Twenty kilograms of folded linen rest on this panel, the floor of a bow-fronted drawer, and 80 are made a year. From the middle of the front's inner face, the front curves back on a 2,258 mm radius, the sides' inner faces lie at ±470.25 mm and the back's at 475 mm; all four have a groove 6 mm deep and 6.2 mm high, whose upper wall is 21.2 mm above the rails that the drawer slides over, and the drawer is glued up round the panel. When the drawer is jerked against its stop, the back is pulled rearward off the panel with an estimated 650 N, and the room's moisture varies with the seasons.

A solid board this wide would swell and push the drawer apart, so the panel is plywood, routed to the drawer's curved plan. It is 9 mm thick. A strip across the 475 mm depth sags 5 × 450 Pa × 0.475⁴ / (384 × 365) = 0.8 mm under the linen, and 12 mm are free below.

The grooves take only 6 mm, so the underside is stepped back all round. The tongue that remains is cut to gauge from the upper face, which leaves the sheet's thickness tolerance on the free side. It enters the grooves by 5.5 of their 6 mm, and the lower step stays 1 mm clear of the walls, so nothing holds the dovetails open.

At the rear the tongue is glued, because a dry one could slip out when the back bows under the jerk.

CAD program (OpenSCAD, mm):

```openscad
// Deep bottom. The origin is at the middle of the front's inner face, level with the panel's upper face, 21 mm above the rails.

$fn = 96;

OPENING_X = 485;
PANEL_PLAY = 1;
BOW_R = 2280;
WALL_T = 14;
FRONT_T = 22;
BOX_L = 475;
PLAY = 1.5;
PANEL_T = 9;
TONGUE = 6;
PANEL_IN = 5.5;
INNER_R = BOW_R - FRONT_T;
DEEP_X = OPENING_X - PLAY / 2;

// A plan with a bowed front edge.
module bowed(half, front, back, radius) {
    sweep = asin(half / radius);
    polygon(concat(
        [for (i = [0:$fn])
            let (a = sweep * (2 * i / $fn - 1))
            [radius * sin(a), front + radius * (1 - cos(a))]],
        [[half, back], [-half, back]]
    ));
}

module bottom() {
    for (layer = [[PANEL_IN, TONGUE], [-PANEL_PLAY, PANEL_T]]) {
        lap = layer[0];
        depth = layer[1];
        translate([0, 0, -depth])
            linear_extrude(height = depth)
                bowed(DEEP_X - WALL_T + lap, -lap, BOX_L + lap, INNER_R + lap);
    }
}

bottom();
```
